Design the rear cover of a robot's column, which hides two upright bars and the cables between them. Depths count back from the column's front, heights from the deck plate. The bars' outer faces are 124 mm apart and their backs 49 mm deep. Six standoffs with M4 threads end 57 mm deep, 54 mm each side of the middle, at heights of 52, 292 and 557 mm. A white front shell of 260 mm radius sets the outline: 187 mm wide at the top, flaring to about 440 mm at the deck. Its edge turns back to about 12 mm behind its face. Another cover begins 580 mm up. Screw heads on the deck's rim need 4.2 mm of height under the lower edge. Indoor use, wiped with cleaner; 300 a year.

A large, shallow, unloaded cover at this volume calls for thermoforming: 3 mm black ABS, edges routed and holes drilled afterwards.

Only the middle has to be deep. A hump with a flat back 60 mm deep and 128 mm wide rests on the standoffs; beside it the cover falls back to 24 mm behind the curved white face, so the column looks slim from the side. The hump's flanks lean 20 degrees, which releases the tool and leaves nearly 3 mm beside the bars' rear corners. The outer edge turns forward, with its rear corner 16.5 mm and its front corner about 13 mm behind the white face, which leaves about 1 mm to the white shell's edge. It follows that shell's outline, and the turn also stiffens the sheet.

The screw holes are 5.5 mm for M4, because a formed sheet varies more than the frame. The lower edge ends 5 mm above the deck plate, over the screw heads.

CAD program (CadQuery, mm):

```python
"""Column back.

The origin lies on the floor, in the middle of the robot's round base; z is up and the front is -y.
The column's front is at y = -260, and the deck plate's top at z = 348.
The hood is the leaning part of the column above this cover.
"""

import math
import cadquery as cq

BASE_R = 260
WALL = 3
SEAM = 0.5
COLLAR_Z = 330
RIM_Z = 374
KNEE_Z = 928  # seam between column and hood, where the column starts to lean back
KNEE_R = 165
LEAN = 38
SCOOP_X = 220  # where the deck's rim starts to rise into the column
SCOOP_ARCS = [(80, 38), (140, 76), (620, 86), (4300, 90)]  # radius, and slope at the arc's end
EDGE_WALL = 2.9  # the sheet of hood and backs thins where it is drawn round their edges
BACK_STEEP = 62
CREASE = 12
HEEL = 4
BACK_LIP, HOOD_BACK_LIP = 16.5, 16  # depth of the black covers' edge under the white face
BACK_FACE = 24  # and of their hollow face
HUMP_DEPTH, HUMP_HALF, HUMP_SLOPE, HUMP_ROUND = 60, 64, 20, 8  # room for the frame
BACK_LIFT = 5  # the column's back ends above the screws on the deck's rim
PLATE_T = 6
BOTTOM_Z = 42
POST_L = 144
FLOOR_Z = BOTTOM_Z + PLATE_T
MIDDLE_Z = FLOOR_Z + POST_L
SHELF_Z = MIDDLE_Z + PLATE_T
DECK_Z = SHELF_Z + POST_L
TRAY_Z = DECK_Z + PLATE_T
CLEAR = {3: 3.4, 4: 4.5, 5: 5.5, 6: 6.6, 8: 9}  # clearance holes
UPRIGHT_X = 54
BACK_SCREW_ZS = (400, 640, 905)
SIDES = (1, -1)  # the robot's left, then its right


def sin(degrees):
    return math.sin(math.radians(degrees))


def cos(degrees):
    return math.cos(math.radians(degrees))


def tan(degrees):
    return math.tan(math.radians(degrees))


def around(radius, angle):
    """A place on the plan, by its angle from straight ahead."""
    return radius * sin(angle), -radius * cos(angle)


OVERRUN = 25  # the forming tools run on past the seams
Z0, Z1 = COLLAR_Z - OVERRUN, KNEE_Z + OVERRUN


def scoop(steps):
    """The column's edge seen from the front, from the rim upward: x, z and slope."""
    line = [(SCOOP_X, RIM_Z, 0)]
    for radius, end in SCOOP_ARCS:
        x, z, start = line[-1]
        slopes = [start + (end - start) * (k + 1) / steps for k in range(steps)]
        line += [(x + radius * (sin(start) - sin(a)), z + radius * (cos(start) - cos(a)), a) for a in slopes]
    return line


COLUMN_HALF = scoop(1)[-1][0]


def under_face(x, z, depth):
    """The point at this depth under the white face that lies at x, z from the front, and the face's normal there."""
    reach = math.sqrt((BASE_R - depth) ** 2 - x * x)
    knee = KNEE_R - BASE_R + reach
    rise = min(max(z - KNEE_Z, 0), knee * sin(LEAN))
    lean = math.degrees(math.asin(rise / knee))
    y = KNEE_R - BASE_R - knee * cos(lean) + max(z - KNEE_Z - rise, 0) * tan(LEAN)
    return cq.Vector(x, y, z), cq.Vector(x, -reach * cos(lean), reach * sin(lean)).normalized()


def core(depth):
    """All that lies deeper than this under the white face."""
    plane = cq.Plane(origin=(0, 0, Z0), xDir=(0, 1, 0), normal=(0, 0, 1))
    return cq.Workplane(plane).circle(BASE_R - depth).extrude(Z1 - Z0)


def outline(grow=0):
    """The front view of the column, drawn through from front to back."""
    edge = [(x + grow * sin(a), z + grow * cos(a)) for x, z, a in scoop(2)]
    half = cq.Workplane("XZ", origin=(0, 10, 0)).moveTo(*edge[0])
    for k in range(0, len(edge) - 1, 2):
        half = half.threePointArc(edge[k + 1], edge[k + 2])
    return (
        half.lineTo(edge[-1][0], Z1 + 1)
        .lineTo(0, Z1 + 1)
        .lineTo(0, Z0 - 1)
        .lineTo(BASE_R + 10, Z0 - 1)
        .lineTo(BASE_R + 10, edge[0][1])
        .close()
        .extrude(BASE_R + 30)
        .mirror("YZ", union=True)
    )


def edge_stations(depth):
    """The left edge, as a row of: point, normal of the face, and slope of the edge in the front view."""
    start = math.degrees(math.asin(SCOOP_X / (BASE_R - depth)))
    level = [
        (cq.Vector(*around(BASE_R - depth, a), RIM_Z), cq.Vector(*around(1, a), 0), 0)
        for a in (start + 3 * k for k in range(12, 0, -1))
    ]
    line = scoop(5) + [(COLUMN_HALF, KNEE_Z + h, 90) for h in (0, 2 * OVERRUN)]
    return level + [(*under_face(x, z, depth), a) for x, z, a in line]


def edge_curve(rise, steep, sunk=0):
    """Section of a turned edge, as outward and up from the outline: the round that leaves the face, and the heel that turns out into the scrap."""
    r = rise / (cos(CREASE) - cos(steep))
    crown = [((r - sunk) * sin(a) - r * sin(steep), (r - sunk) * cos(a) - r * cos(steep)) for a in (0, steep / 2, steep)]
    heel = [(HEEL * sin(steep) - (HEEL + sunk) * sin(a), HEEL * cos(steep) - (HEEL + sunk) * cos(a)) for a in (steep, (steep + CREASE) / 2, CREASE)]
    return crown, heel


def turned_edges(sunk):
    """Cutters for the turned edge, which starts at the lip's depth on the outline and sinks to the hollow face."""
    crown, heel = edge_curve(BACK_FACE - BACK_LIP, BACK_STEEP, sunk)
    rest = [heel[2], (heel[2][0] + 16, heel[2][1] - 16 * tan(CREASE)), (28, 16), (crown[0][0], 16), crown[0]]

    def section(point, normal, slope):
        away = normal.cross(cq.Vector(sin(slope), 0, cos(slope)).cross(normal)).normalized()
        arc, turn, lines = ([point + away * u - normal * v for u, v in row] for row in (crown, heel, rest))
        return cq.Wire.assembleEdges(
            [
                cq.Edge.makeThreePointArc(*arc),
                cq.Edge.makeThreePointArc(*turn),
                *(cq.Edge.makeLine(a, b) for a, b in zip(lines, lines[1:])),
            ]
        )

    cutter = cq.Solid.makeLoft([section(*station) for station in edge_stations(BACK_LIP)])
    return [cutter, cutter.mirror("YZ")]


def hump(sunk):
    """The raised middle of the black covers."""
    inset = sunk * tan(45 - HUMP_SLOPE / 2)
    levels = [(HUMP_DEPTH - sunk, -inset), (HOOD_BACK_LIP, (HUMP_DEPTH - sunk - HOOD_BACK_LIP) * tan(HUMP_SLOPE) - inset)]
    flank = [(HUMP_HALF + grow, depth - BASE_R) for depth, grow in levels]
    return (
        cq.Workplane("XY", origin=(0, 0, Z0))
        .polyline([*reversed(flank), *((-x, y) for x, y in flank)])
        .close()
        .extrude(Z1 - Z0)
        .edges("|Z and >Y")
        .fillet(HUMP_ROUND - sunk)
        .intersect(core(BACK_FACE - sunk - 1))
    )


def black_body(inner):
    """Back of the column: the outside, or the inside of the wall."""
    sunk = WALL * inner
    # the two upright creases between hump and hollow face
    creases = cq.selectors.BoxSelector((-85, -235, Z0), (85, -215, Z1))
    body = (
        core(BACK_LIP - 2 * WALL - 2 - inner)
        .cut(core(BACK_FACE - sunk))
        .intersect(outline(6))
        .union(hump(sunk))
        .edges("|Z")
        .edges(creases)
        .fillet(HEEL + sunk)
    )
    for cutter in turned_edges(EDGE_WALL * inner):
        body = body.cut(cutter)
    return body


bottom = TRAY_Z + BACK_LIFT
room = cq.Workplane("XY", origin=(0, -300, bottom)).box(
    2 * (SCOOP_X - 1), 300, KNEE_Z - SEAM / 2 - bottom, centered=(True, False, False)
)
screws = (
    cq.Workplane("XZ", origin=(0, HUMP_DEPTH - BASE_R, 0))
    .pushPoints([(s * UPRIGHT_X, z) for z in BACK_SCREW_ZS for s in SIDES])
    .circle(CLEAR[5] / 2)
    .extrude(5, both=True)
)

result = black_body(False).cut(black_body(True)).intersect(outline()).intersect(room).cut(screws)
```
